- Covers the axle end and its retaining clip in a pool cleaner's wheel, and keeps leaves and fingers off them.
- Datum: the wheel's flat seat round the recess, from 15 to 17.2 mm radius. Depths run inward from it. At the seat's outer edge the wheel's face steps up 1.5 mm.
- The recess is 30 mm across and 4 mm deep. The axle's end stops 1 mm below the seat.
- Two opposite slots, 9.2 mm wide, pass through the recess floor between 13 and 15 mm radius. From 6 mm depth they widen to 16 mm radius, which leaves a ledge.
- The tyre's side stands 5 mm above the seat; the cap stays below it.
- It comes off and goes back a few times in its life, with a small screwdriver.
- Chlorinated water and sun.

With a ledge already waiting in each slot, the cap needs no screw: two hooks on a disc do the work. Acetal is springy and takes no harm from water. Sun makes plain acetal brittle and chlorine slowly attacks it, so it must be a UV-stabilised copolymer.

The disc is 33 mm across and 2.2 mm thick at its edge. A low boss brings it to 3.3 mm, still 1.7 mm behind the tyre's side. Its flat underside clears the axle by 1 mm.

Each hook is 8.4 mm wide and 1.3 mm thick, and catches 6.1 mm below the seat with 0.1 mm of play. It reaches 0.45 mm past the slot's edge, at 6.55 mm below the seat. Bending it in by that much strains its root by 1.5 × 1.3 × 0.45 / 6.55² = 2.0 %, and somewhat more because the hook is curved. Acetal stands that for a few removals. The tips slope, so the cap pushes straight in. The catching faces slope too, at 45°, because with flat ones a pull wouldn't bend the hooks in, and the cap wouldn't come off. The disc lies flat on the seat, 0.7 mm inside the step round it, which leaves no room for a blade. So it has two notches 5 mm wide through its edge, in to 13 mm radius, midway between the hooks, where a blade reaches under it. There are two because a rib on the wheel's face is in the screwdriver's way on one side. Each leaves an opening of 5 × 2 mm into the recess, too small for a finger and for all but scraps of leaf. How easily a screwdriver then lifts it off is to be tested.

It is injection moulded, with two small slides to free the hooks.

The part in build123d (millimetres):

```python
"""Hub cap. z points outward along the axle; the wheel's seat lies at z = 8, and the recess floor at z = 4."""

import math
from build123d import *

DRAFT = 0.6
CAP_R, CAP_Z, CAP_T = 16.5, 8, 2.2
CUP_R, CUP_Z = 15, 4  # recess under the hub cap


def rounded(corners, closed):
    """Lines and tangent arcs through (point, radius) corners."""
    edges, at = [], None if closed else corners[0][0]
    first = None
    for k in range(len(corners)) if closed else range(1, len(corners) - 1):
        point, radius = corners[k]
        back, on = (corners[k - 1][0] - point).normalized(), (corners[(k + 1) % len(corners)][0] - point).normalized()
        half = math.radians(back.get_angle(on)) / 2
        reach = radius / math.tan(half)
        start, end = point + back * reach, point + on * reach
        if at is None:
            first = start
        else:
            edges.append(Edge.make_line(at, start))
        if radius:
            edges.append(Edge.make_three_point_arc(start, point + (back + on).normalized() * (radius / math.sin(half) - radius), end))
        at = end
    return Wire([*edges, Edge.make_line(at, first if closed else corners[-1][0])])


def outline(plane, points):
    """A sketch through (u, v) corners, facing as its plane does; a third number rounds that corner."""
    if sum(a[0] * b[1] - b[0] * a[1] for a, b in zip(points, [*points[1:], points[0]])) < 0:
        points = points[::-1]
    return Face(rounded([(plane.from_local_coords((p[0], p[1], 0)), p[2] if len(p) > 2 else 0) for p in points], True))


def inset(points, by):
    """Anticlockwise corners, each side moved inward by one size or by its own."""
    by, out = by if isinstance(by, list) else [by] * len(points), []
    for k, p in enumerate(points):
        before, after = points[k - 1], points[(k + 1) % len(points)]
        u, v = Vector(p[0] - before[0], p[1] - before[1]).normalized(), Vector(after[0] - p[0], after[1] - p[1]).normalized()
        turn = u.cross(v).Z
        shift = (v * by[k - 1] - u * by[k]) / turn
        radius = [max(p[2] - math.copysign(1, turn) * min(by[k - 1], by[k]), 0.3)] if len(p) > 2 else []
        out.append((p[0] + shift.X, p[1] + shift.Y, *radius))
    return out


def skin(faces, ruled=True):
    return Solid.make_loft([f.outer_wire() for f in faces], ruled)


def drafted(points, z0, z1, draft=DRAFT, plane=Plane.XY):
    """An extrusion of anticlockwise corners from z0 to z1 that narrows on its way."""
    return skin([outline(plane.offset(z0), points), outline(plane.offset(z1), inset(points, abs(z1 - z0) * math.tan(math.radians(draft))))])


def rectangle(u0, u1, v0, v1, radius=0):
    return [(u, v, radius) if radius else (u, v) for u, v in ((u0, v0), (u1, v0), (u1, v1), (u0, v1))]


def turned(points, plane=Plane.XY):
    """A section (radius, height), revolved about the plane's normal."""
    return Solid.revolve(outline(Plane(plane.origin, plane.x_dir, -plane.y_dir), points), 360, Axis(plane.origin, plane.z_dir))


def one(part):
    (solid,) = part.part.solids()
    return solid


top, catch = CAP_Z + CAP_T, CUP_Z - 2.1
leg = turned([(CUP_R - 1.4, CAP_Z + 0.5), (CUP_R - 0.1, CAP_Z + 0.5), (CUP_R - 0.1, catch + 0.1), (CUP_R + 0.45, catch - 0.45), (CUP_R + 0.45, catch - 0.65), (CUP_R - 0.4, catch - 2), (CUP_R - 1.25, catch - 2)])  # the catching face slopes at 45 degrees, so that a pull bends the hook in
with BuildPart() as cap:
    revolve(outline(Plane.XZ, [(0, CAP_Z), (CAP_R, CAP_Z), (CAP_R - 0.1, top, 0.7), (8, top + 0.3), (7, top + 1.1, 1), (0, top + 1.1)]), Axis.Z)
    add(leg & drafted(rectangle(-20, 20, -4.2, 4.2), CAP_Z + 1, -2))  # two hooks
    add([drafted(rectangle(-2.5, 2.5, *span, 0.5), CAP_Z - 1, CAP_Z + 4) for span in ((13, 20), (-20, -13))], mode=Mode.SUBTRACT)  # notches for a screwdriver

result = one(cap)
```
